- Holds a caulking gun's 8 mm feed rod against 1,500 N of back-thrust, lets it pass forward, and frees it when the thumb presses from behind.
- Heights are from the rod's axis.
- The body backs the lever at +16 mm, over a width of 14 mm. A 5.5 mm web stands in the middle of that width from +13.4 mm up.
- A 6.5 mm spring pushes it backward at −18.6 mm.
- A slider wraps its edges and must click at two places: its side bumps, 2 mm in radius and 0.4 mm proud, stand at −12 or −7 mm.
- A 12 mm cross pin in the rod strikes the rear face at the end of the feed.
- Room below: to −45 mm.
- Greasy, outdoors, 50,000 cycles; 100,000 a year.

A slanted plate grips the rod one way only. I make it of 3 mm 42CrMo4 strip, formed in a progressive die, hardened to 52 HRC, blasted clean and mechanically zinc plated. Acid pickling and electroplating are ruled out: they charge steel this hard with hydrogen, and the lever could then crack under load.

The 8.13 mm hole is reamed, because a punched hole is tapered. A 0.7 mm countersink at the back leaves a 2.3 mm land, which bites at a slant of 3.0° over 2.7 mm. With the 16 mm arm it locks from a friction of 2.7/(2 × 16) = 0.085. The countersink is 9.5 mm across, so the cross pin's ends land outside it, on the flat.

The lever is 25 mm wide to carry the bending round the hole. I estimate 1,200 MPa there against a yield of about 1,500, which has to be tested. A 6 mm notch in the top clears the web and leaves two ears to bear on the body. Shallow edge notches take the slider's bumps. The lower end bends back 24° as a thumb tab.

The model, in FreeCAD:

```python
"""Release lever."""

import FreeCAD as App
import Part
from FreeCAD import Vector

BITE_D = 8.13
LEVER_T = 3
LEVER_W = 25
LEVER_TOP = 18
TAB_Z, TAB_R, TAB_ANGLE, TAB_L, TAB_CORNER = -22, 12, 24, 13, 5
NOTCH_W, NOTCH_Z, LEVER_CORNER = 6, 12.6, 1.5
LEVER_SINK = 0.7  # a countersink at the back shortens the hole
SLIDER_TRAVEL, DETENT_Z, DETENT_R, DETENT = 5, -12, 2, 0.4
NOTCH_R, DETENT_SPAN = DETENT_R + 0.05, LEVER_W + 2 * (DETENT_R - DETENT)


def upright_edges(shape):
    """The shape's straight edges along Z."""
    return [
        e for e in shape.Edges
        if abs(e.Vertexes[0].Z - e.Vertexes[-1].Z) > LEVER_T / 2
    ]


def lever_flat(bottom):
    """The lever's flat plate, down to the given height."""
    notch = Part.makeBox(
        NOTCH_W, LEVER_T * 2, LEVER_T * 2, Vector(-NOTCH_W / 2, NOTCH_Z, -LEVER_T)
    )
    detents = [
        Part.makeCylinder(NOTCH_R, LEVER_T * 2, Vector(x, y, -LEVER_T))
        for x in (-DETENT_SPAN / 2, DETENT_SPAN / 2)
        for y in (DETENT_Z, DETENT_Z + SLIDER_TRAVEL)
    ]
    bite = Part.makeCylinder(BITE_D / 2, LEVER_T * 2, Vector(0, 0, -LEVER_T))
    plate = Part.makeBox(
        LEVER_W, LEVER_TOP - bottom, LEVER_T, Vector(-LEVER_W / 2, bottom, -LEVER_T / 2)
    ).cut(notch)
    corners = [e for e in upright_edges(plate) if e.CenterOfMass.y > bottom + 0.1]
    return plate.makeFillet(LEVER_CORNER, corners).cut(detents + [bite])


bend_z = -LEVER_T / 2 - TAB_R
bend_axis = Vector(0, TAB_Z, bend_z)
section = Part.Face(Part.makePolygon([
    Vector(-LEVER_W / 2, TAB_Z, -LEVER_T / 2),
    Vector(LEVER_W / 2, TAB_Z, -LEVER_T / 2),
    Vector(LEVER_W / 2, TAB_Z, LEVER_T / 2),
    Vector(-LEVER_W / 2, TAB_Z, LEVER_T / 2),
    Vector(-LEVER_W / 2, TAB_Z, -LEVER_T / 2),
]))
bend = section.revolve(bend_axis, Vector(1, 0, 0), TAB_ANGLE)

# the tab is drawn flat, then turned about the bend's axis
tab = Part.makeBox(
    LEVER_W, TAB_L, LEVER_T, Vector(-LEVER_W / 2, TAB_Z - TAB_L, -LEVER_T / 2)
)
tab_corners = [e for e in upright_edges(tab) if e.CenterOfMass.y < TAB_Z - TAB_L / 2]
tab = tab.makeFillet(TAB_CORNER, tab_corners)
tab.rotate(bend_axis, Vector(1, 0, 0), TAB_ANGLE)

sink = Part.makeCone(
    BITE_D / 2 + LEVER_SINK, BITE_D / 2, LEVER_SINK, Vector(0, 0, -LEVER_T / 2)
)

result = lever_flat(TAB_Z).fuse([bend, tab]).cut(sink).removeSplitter()
Part.show(result)
```
